Two spring flaps of a cage hold a data plug by shoulders in its sides, and this part must lift both flaps when its rear is pulled 2.5 mm, then withdraw the plug with up to 30 N. With y from the plug's tip, z from its underside and x from its middle, the shoulders are at y 33.8, square out to x ±8.68, slotted at z 3.15 to 5.4; each flap presses inward with up to 7 N. The housing's pocket floors are at x ±7.7 there and its side recesses at ±8.4 behind; nothing may pass x ±9.18. Above and below the pockets the housing has lips with inner faces at x ±8.45, and grooves behind them that reach from z 0.85 to 7.65 and from y 34.1 to 39.8 below, to 44.1 above. Rearward travel ends at a face at y 69.5, below z 1.55; forward travel ends at faces at y 52.5, x ±6.4 to ±8.4, z 5.4 to 7.55. Return springs, 1.8 across, start at x ±7.4, y 54.5, z 6.5 and push forward with 1.1 to 2.6 N each. The housing's rear is 10.55 high, and a plastic grip attaches behind y 74. Yearly need: 200,000.

Both flaps must lift together, so one strip forms two arms joined by a bridge over the housing. It is half-hard 304 stainless, 0.5 thick, stamped and bent in a progressive die; the fingers get a dry-film coating against friction.

Each arm has a 19 degree ramp whose crest rests at y 31.3. A 2.5 mm pull brings it level with the shoulder, standing about 0.44 past the square face. Behind the ramp the arm runs 0.08 off the pocket floor, which backs it under the flap's load. Small ears above and below can run behind lips of the housing and keep the arm in.

A bent-in lug on each arm carries a 0.9 wide pip that enters the spring. Relief cuts beside the lug keep its bend from tearing. A 3 mm tooth below each arm ends at y 67, so it meets the stop after 2.5 mm. Two pierced tangs at the rear give the plastic grip a positive hold.

CAD program (FreeCAD, mm):

```python
"""Release slider."""

import math

import FreeCAD as App
import Part
from FreeCAD import Vector

width, height, length = 18.35, 8.5, 72  # SFF-8661
latch_y = 33.8
hump_z = 11.5
side = width / 2
sheet, bend_r, stroke, play, running = 0.5, 0.5, 2.5, 0.1, 0.2
bridge_y, arm_z, arm_h, finger_h = 65.2, height / 2, 5, 1.8
arm_x = side - 0.05 - sheet / 2
dip = 0.85
finger_y = 30.2
dip_y = 40.5
plate_end = 74
ear = 0.7
ear_y = 36.8
tang_x, tang_y, tang_z0, tang_z1, tang_hole, tang_holes = 8.35, 80, 6.2, 9.6, 1.6, (75.7, 78.4)
tooth_y, tooth, tooth_z = 64, 3, 0.3
arm_z0, arm_z1, bend_z = arm_z - arm_h / 2, arm_z + arm_h / 2, hump_z - sheet - bend_r
arm_line = [(arm_x - 0.45, finger_y), (arm_x + 0.05, latch_y - stroke), (arm_x - dip, latch_y + play),  # turned-in tip, crest, ramp of 19 degrees
            (arm_x - dip, 37.5), (arm_x, dip_y), (arm_x, 72.3), (tang_x, 73.2), (tang_x, tang_y)]
spring_x, spring_y, spring_z = 7.4, 54.5, arm_z1 - sheet / 2
lug_x, lug_y, lug_z, lug_relief, pip_w, pip_l = 6.55, 52.5, arm_z1 - sheet - bend_r, 0.7, 0.9, 1

XY = App.Rotation()
XZ = App.Rotation(Vector(1, 0, 0), 90)
YZ = App.Rotation(Vector(1, 1, 1), 120)


def rounded(plane, points, radius=0):
    """A face on a plane, its outline through points (x, y) or (x, y, corner radius)."""
    corners = [(Vector(*p[:2]), (*p, radius)[2]) for p in points]
    bends = []
    for i, (p, r) in enumerate(corners):
        back = (corners[i - 1][0] - p).normalize()
        ahead = (corners[(i + 1) % len(corners)][0] - p).normalize()
        half = back.getAngle(ahead) / 2
        start, end = p + back * (r / math.tan(half)), p + ahead * (r / math.tan(half))
        middle = None
        if r:
            middle = p + (back + ahead).normalize() * (r / math.sin(half) - r)
        bends.append((start, middle, end))
    edges = []
    for i, (start, middle, end) in enumerate(bends):
        edges.append(Part.LineSegment(bends[i - 1][2], start).toShape())
        if middle:
            edges.append(Part.Arc(start, middle, end).toShape())
    face = Part.Face(Part.Wire(edges))
    face.Placement = plane
    return face


def strip(plane, line, thickness, radius):
    """The section of a bent strip, from its middle line."""
    points = [Vector(*p) for p in line]
    along = [(b - a).normalize() for a, b in zip(points, points[1:])]
    normals = [Vector(-d.y, d.x, 0) for d in along]
    left, right = [], []
    for p, n0, n1 in zip(points, normals[:1] + normals, normals + normals[-1:]):
        offset = (n0 + n1) * (thickness / 2 / (1 + n0.dot(n1)))
        if n0 is n1:  # an end of the strip
            r_left = r_right = 0
        elif n0.cross(n1).z > 0:
            r_left, r_right = radius, radius + thickness
        else:
            r_left, r_right = radius + thickness, radius
        a, b = p + offset, p - offset
        left.append((a.x, a.y, r_left))
        right.append((b.x, b.y, r_right))
    return rounded(plane, left + right[::-1])


def arm_outline(top):
    """An arm from the side (y, z), up to the bends of its lug and of the bridge."""
    f0, f1, shoulder = arm_z - finger_h / 2, arm_z + finger_h / 2, latch_y + 0.6
    y0, y1, relief_z = lug_y - lug_relief, spring_y + pip_l + lug_relief, lug_z - 0.4
    return [(finger_y, f0), (shoulder, f0), (shoulder, arm_z0 - ear), (ear_y, arm_z0 - ear), (ear_y, arm_z0),
            (tooth_y, arm_z0, running), (tooth_y, tooth_z), (tooth_y + tooth, tooth_z), (tooth_y + tooth, arm_z0, running),
            (plate_end, arm_z0), (plate_end, tang_z0), (tang_y, tang_z0), (tang_y, tang_z1), (length, tang_z1, 0.7),
            (length, top, 0), (bridge_y, top, 0), (bridge_y, arm_z1), (y1, arm_z1), (y1, relief_z),
            (spring_y, relief_z), (spring_y, lug_z, 0), (lug_y, lug_z, 0), (lug_y, relief_z), (y0, relief_z), (y0, arm_z1),
            (ear_y, arm_z1), (ear_y, arm_z1 + ear), (shoulder, arm_z1 + ear), (shoulder, f1), (finger_y, f1)]


lug_root, pip_x0, pip_x1 = arm_x - sheet / 2 - bend_r, spring_x - pip_w / 2, spring_x + pip_w / 2
lug_outline = [(lug_root, lug_y, 0), (lug_root, spring_y, 0), (pip_x1, spring_y, play), (pip_x1, spring_y + pip_l), (pip_x0, spring_y + pip_l),
               (pip_x0, spring_y, play), (lug_x, spring_y, play), (lug_x, lug_y)]

arm = strip(App.Placement(Vector(), XY), arm_line, sheet, bend_r).extrude(Vector(0, 0, hump_z))
arm_side = rounded(App.Placement(Vector(), YZ), arm_outline(bend_z), sheet / 2).extrude(Vector(width, 0, 0))
holes = [Part.makeCylinder(tang_hole / 2, width, Vector(0, y, (tang_z0 + tang_z1) / 2), Vector(1, 0, 0)) for y in tang_holes]
arm_side = arm_side.cut(holes)
fold_line = [(lug_root - play, spring_z), (arm_x, spring_z), (arm_x, lug_z - play)]
fold = strip(App.Placement(Vector(0, spring_y, 0), XZ), fold_line, sheet, bend_r).extrude(Vector(0, lug_y - spring_y, 0))
lug = rounded(App.Placement(Vector(0, 0, arm_z1 - sheet), XY), lug_outline, sheet / 2).extrude(Vector(0, 0, sheet))
bridge_line = [(0, hump_z - sheet / 2), (arm_x, hump_z - sheet / 2), (arm_x, bend_z - sheet)]
bridge = strip(App.Placement(Vector(0, length, 0), XZ), bridge_line, sheet, bend_r).extrude(Vector(0, bridge_y - length, 0))

half = arm.common(arm_side).fuse(fold).fuse(lug).fuse(bridge).removeSplitter()
result = half.fuse(half.mirror(Vector(0, 0, 0), Vector(1, 0, 0))).removeSplitter()
Part.show(result)
```
